- Job: the middle body of an electric motor. It joins the front flange to the rear plate, 92 mm apart, and carries the stator's heat outward.
- Datum: front end face, z towards the rear; angles from the horizontal.
- Front flange: 115 mm square. Spigot for a 104 mm bore, 5 mm long with an O-ring. Four M5 screws at radius 58.5, at 60°, 150°, 240° and 330°, reach 10.5 mm in.
- Rear plate: spigot for a 107 mm bore, 5 mm long with an O-ring. Four M5 screws at radius 58.5, at ±36° and 180 ± 36°.
- Steel stator core: 106.05 to 106.16 mm across, from z = 24 to 69, fitted from the rear. Resin is cast behind it up to z = 84.
- Four M8 × 35 mounting bolts with 16 mm washers, at radius 65 on the diagonals, enter from behind the flange.
- Load: 15 N m from the core, also at 103 °C, when its fit may be loose.
- 5,000 a year.

The section is the same from end to end, so it is a length of 6063-T6 extrusion, 115 mm across flats with corners on a 126 mm circle. The corners give the M5 threads their metal.

The bore steps from 104 to 106 mm at z = 24, which makes a 1 mm shoulder that stops the core. Behind the core it opens to 107 mm, so the core passes the rear seat freely. About 4 mm of wall is left at the flats.

When the hot aluminium lets go of the steel, the resin must hold. Four crescents, 2 mm deep and 4 mm wide, are milled into the bore at z = 74, where the corners are thick. At 15 N m the resin in them sees about 1.2 MPa of shear.

Scoops 18 mm wide run 51 mm back along the diagonals for bolts and washers. Their floors leave 8.5 mm from the bolt's axis for the washer's 8 mm, and 3.5 mm of wall over the core.

The model, in CadQuery:

```python
"""Housing."""

from math import cos, radians, sin, tan
import cadquery as cq

FRAME = 115
SCREW_R, SCREW_ANGLE = 58.5, 60  # M5 screws of the flange
SHIELD_SCREW_ANGLE = 36  # M5 screws of the rear plate, here called the shield: this far either side of the horizontal
SCREW_D = 5
LEAD_IN = 0.5
FLANGE_T = 11
HOUSING_L, HOUSING_D = 92, 126
SCOOP_W, SCOOP_DEPTH, SCOOP_R, SCOOP_L = 18, 6.5, 4, 51  # room for an ISO 7089 M8 washer
FRONT_SEAT_D, REAR_SEAT_D = 104, 107
TAP_DRILL = {3: 2.5, 4: 3.3, 5: 4.2, 6: 5}
BODY_THREAD, BODY_DRILLED = 13, 16
LOCK_D, LOCK_W, LOCK_DEPTH, LOCK_Z, LOCK_ANGLE = 25, 4, 2, 85, 45  # four crescents in the bore key the potted stator against turning and against backing out
LOCK_R = REAR_SEAT_D / 2 + LOCK_DEPTH - LOCK_D / 2
SHEET, SHEETS, STACK_Z = 0.5, 90, 35  # the core's steel sheets; STACK_Z and LOCK_Z count from the motor's mounting face, FLANGE_T ahead of the housing's front end
STACK = SHEET * SHEETS
STACK_END = STACK_Z + STACK
STATOR_D = 106


def polar(r, angle):
    return r * cos(radians(angle)), r * sin(radians(angle))


BODY_SCREWS = [polar(SCREW_R, SCREW_ANGLE + 90 * k) for k in range(4)]
SHIELD_SCREWS = [polar(SCREW_R, a + side * SHIELD_SCREW_ANGLE) for a in (0, 180) for side in (-1, 1)]


def lean(depth, draft):
    return depth * tan(radians(draft))


def tapped_hole(size, thread, drilled):
    """A blind tapped hole with its drill point, from z = 0 downward."""
    core = TAP_DRILL[size] / 2
    return (
        cq.Workplane("XZ")
        .polyline([(0, 0), (size / 2, 0), (size / 2, -thread), (core, -thread), (core, -drilled), (0, -drilled - lean(core, 20))])
        .close()
        .revolve(360, (0, 0), (0, 1))
    )


def housing_bore():
    """From the front: the flange's seat, the stator's shoulder and seat, and the shield's seat, with lead-ins for the O-rings."""
    front, stator, rear, start, end = FRONT_SEAT_D / 2, STATOR_D / 2, REAR_SEAT_D / 2, STACK_Z - FLANGE_T, STACK_END - FLANGE_T
    return [(front + LEAD_IN, 0), (front, 1), (front, start), (stator, start), (stator, end + 1), (rear, end + 3), (rear, HOUSING_L - 1), (rear + LEAD_IN, HOUSING_L)]


bore = (
    cq.Workplane("XZ")
    .polyline([(0, 0), *housing_bore(), (0, HOUSING_L)])
    .close()
    .revolve(360, (0, 0), (0, 1))
)
housing = (
    cq.Workplane("XY")
    .rect(FRAME, FRAME)
    .extrude(HOUSING_L)
    .intersect(cq.Workplane("XY").circle(HOUSING_D / 2).extrude(HOUSING_L))
    .cut(bore)
)

# Scoops for the heads of the mounting bolts
scoop = (
    cq.Workplane("YZ")
    .workplane(offset=HOUSING_D / 2 - SCOOP_DEPTH)
    .slot2D(2 * SCOOP_L, SCOOP_W, 90)
    .extrude(2 * SCOOP_DEPTH)
    .faces("<X")
    .edges()
    .fillet(SCOOP_R)
)
for k in range(4):
    housing = housing.cut(scoop.rotate((0, 0, 0), (0, 0, 1), 45 + 90 * k))

screw_hole = tapped_hole(SCREW_D, BODY_THREAD, BODY_DRILLED)
for screws, z, turn in ((BODY_SCREWS, 0, 180), (SHIELD_SCREWS, HOUSING_L, 0)):
    for x, y in screws:
        housing = housing.cut(screw_hole.rotate((0, 0, 0), (1, 0, 0), turn).translate((x, y, z)))

# Crescents that the potting resin fills
locks = (
    cq.Workplane("XY")
    .workplane(offset=LOCK_Z - FLANGE_T)
    .polarArray(LOCK_R, LOCK_ANGLE, 360, 4)
    .circle(LOCK_D / 2)
    .extrude(LOCK_W)
)
housing = housing.cut(locks)

result = housing
```
